A glass sash closes the front of a clean bench. This part guides its left edge up and down.

Datum: inner edge of the cabinet's left front flange, on its front face, at the sash's lowest position. Distances outwards (left), forwards and up, in mm.

- Front flange: flat, 50 wide, M4 nuts at 33 outwards, heights 628, 838 and 1,048.
- Sash: 5 thick, 660 high, mid-plane 6 forwards, edge 15 outwards. It rises 430.
- A rubber stop for the raised sash begins at height 1,090.
- A steel post covers the front up to height 561; its lip lies 12.5 forwards and reaches 12 outwards.
- The ground glass edge must not touch metal, rattle or jam.
- Wiped with 70% ethanol.
- 400 a year, no mould.

The section is the same all the way up, so the guide is sawn from PVC profile, and only three holes are drilled. PVC stands ethanol and is soft enough for a glass edge.

A U-shaped channel holds the pane, and a flange runs on outwards from it for the screws. All walls are 2.5 mm.

- The slot is 7 mm wide, 1 mm clear on each face of the glass.
- It is 17.5 mm deep: 15 mm of glass, and 2.5 mm for the pane to shift sideways.
- Channel and flange together are 47 mm wide, inside the 50 mm behind them, with 5 mm holes at the nuts.

The lower part has no screws. There the channel's front, 12 mm forwards, sits 0.5 mm behind the post's lip, which keeps it in place.

The length is 1,075 mm, 15 mm below the stop. The fully raised sash still has 645 mm of its edge in the slot.

The model, in CadQuery:

```python
"""Left guide."""

import cadquery as cq

WORK_Z = 740
DECK_Z = 1330
PAD = 2
GUIDE_L = 1075
GUIDE = [(0, 0), (0, -2.5), (17.5, -2.5), (17.5, -9.5), (0, -9.5), (0, -12), (20, -12), (20, -2.5), (47, -2.5), (47, 0)]
SCREW_HOLE = 5

s = -1

SCREWS = [(s * 33, DECK_Z + 40 + 210 * i - (WORK_Z + PAD)) for i in range(3)]

channel = cq.Workplane("XY").polyline([(s * x, y) for x, y in GUIDE]).close().extrude(GUIDE_L)
holes = cq.Workplane("XZ").pushPoints(SCREWS).circle(SCREW_HOLE / 2).extrude(4, both=True)

result = channel.cut(holes)
```
